- Joins a thin stainless rotor to a motor shaft. One design serves three places in a seed-coating machine: 900 a year.
- All shafts are 14 mm with a 5 mm key that stands 2 mm proud and is at least 20 mm long. Usable shaft length is 27 mm for the disc and 24 mm for the other two.
- Rotors: a 290 mm disc of 3 mm sheet, a spun cup of 1.5 mm, and a stirrer blade of 3 mm. Each sits 27 mm from the hub's foot and is fixed for good. The disc hangs under its motor, 29.5 mm above the rim of the cup, whose own shaft points up. In work the 8 mm dosing lance lies between them, 6 mm under the disc; for cleaning it is taken out first.
- Speeds are 880, 2,750 and 280 rpm. The worst torque is 7.9 N m, when the stirrer starts.
- Disc and cup come off for cleaning, by hand and a small key.
- All three are wet with corrosive dressing.

Three rotors share one shaft size, so one hub with a common seat saves two part numbers. The dressing and the weld to stainless rotors settle the material: 304, turned from bar and passivated after welding.

The body is 32 mm across and 27 mm long, which puts each rotor where it belongs. Beyond it a 24 mm spigot, 5 mm long, centres the sheet and stands at least 2 mm through it for the weld.

The bore is 14.02 mm, a sliding fit that lets disc and cup come off by hand. The key carries the torque: 7.9 N m at 7 mm radius is 1.1 kN, or 28 MPa on a 20 × 2 mm face. An M6 set screw opposite the keyway, 12 mm from the foot, keeps the hub from creeping along the shaft. On the disc it is also all that holds the rotor up: if it worked loose, the disc would drop 6 mm onto the lance and grind into it as it turns; should the lance give way, the disc would fall off its shaft onto the spinning cup. It is therefore set with medium thread-locker, afresh after each cleaning, and the disc is held by hand before the screw is slackened.

The part in build123d (millimetres):

```python
"""Rotor hub. The cup leaves its shaft after a lift of 24, with 29.5 free under the disc; then the disc has room to drop its 27."""

import math
from build123d import *

HUB_SEAT, HUB_LENGTH = 27, 32
UP = (0, 0, 1)
DOWN = (0, 0, -1)
FRONT = (1, 0, 0)
REAR = (-1, 0, 0)
LEFT = (0, 1, 0)
CUT = Mode.SUBTRACT


def tan(degrees):
    return math.tan(math.radians(degrees))


def place(x=0, y=0, z=0, way=UP, x_dir=None):
    """A place whose Z points along way."""
    return Plane((x, y, z), x_dir or (LEFT if abs(Vector(way).X) > 0.9 else FRONT), way).location


def run(points, radii):
    """Straight edges from point to point, joined by arcs of those radii."""
    edges, last = [], points[0]
    for before, corner, after, radius in zip(points, points[1:], points[2:], radii):
        back, on = (before - corner).normalized(), (after - corner).normalized()
        reach = radius / tan(back.get_angle(on) / 2)
        start, end = corner + back * reach, corner + on * reach
        edges += [Edge.make_line(last, start)] if (start - last).length > 1e-6 else []
        edges += [Edge.make_tangent_arc(start, -back, end)] if radius else []
        last = end
    return edges + ([Edge.make_line(last, points[-1])] if (points[-1] - last).length > 1e-6 else [])


def outline(*corners, mode=Mode.ADD):
    """A polygon; a third number rounds that corner, except the first."""
    points = [Vector(*c[:2]) for c in (*corners, corners[0])]
    add(Face(Wire(run(points, [c[2] if len(c) > 2 else 0 for c in corners[1:]]))), mode=mode)


def turned(*corners):
    """Half the section of a round piece about Z, from corners (diameter, z)."""
    with BuildSketch(Plane.XZ) as section:
        outline(*[(c[0] / 2, *c[1:]) for c in corners])
    return section.sketch


def block(x0, x1, y0, y1, z0, z1, radius=0, mode=Mode.ADD):
    box = Solid.make_box(x1 - x0, y1 - y0, z1 - z0, Plane((x0, y0, z0)))
    add(box.fillet(radius, box.edges()) if radius else box, mode=mode)


def drilled(d, depth, *places):
    """Holes that go in at those places, against their Z; a blind one ends in the drill's point."""
    for at in places:
        add(at * (Solid.make_cylinder(d / 2, depth + 1, Plane((0, 0, -depth)))
                  + Solid.make_cone(d / 2, 0, 0.3 * d, Plane((0, 0, -depth), z_dir=DOWN))), mode=CUT)


def keyway(d, width, depth, z0, z1):
    """DIN 6885 keyway in a hub, toward +X."""
    block(0, d / 2 + depth, -width / 2, width / 2, z0, z1, mode=CUT)


seat, end = HUB_SEAT, HUB_LENGTH
with BuildPart() as hub:
    revolve(turned((15, 0), (31, 0), (32, 0.5), (32, seat), (24, seat), (24, end - 0.5), (23, end), (15, end), (14.02, end - 0.5), (14.02, 0.5)), Axis.Z)
    keyway(14, 5.05, 2.3, 0, end)
    drilled(6, 10, place(-16, 0, 12, REAR))

result = hub.part
```
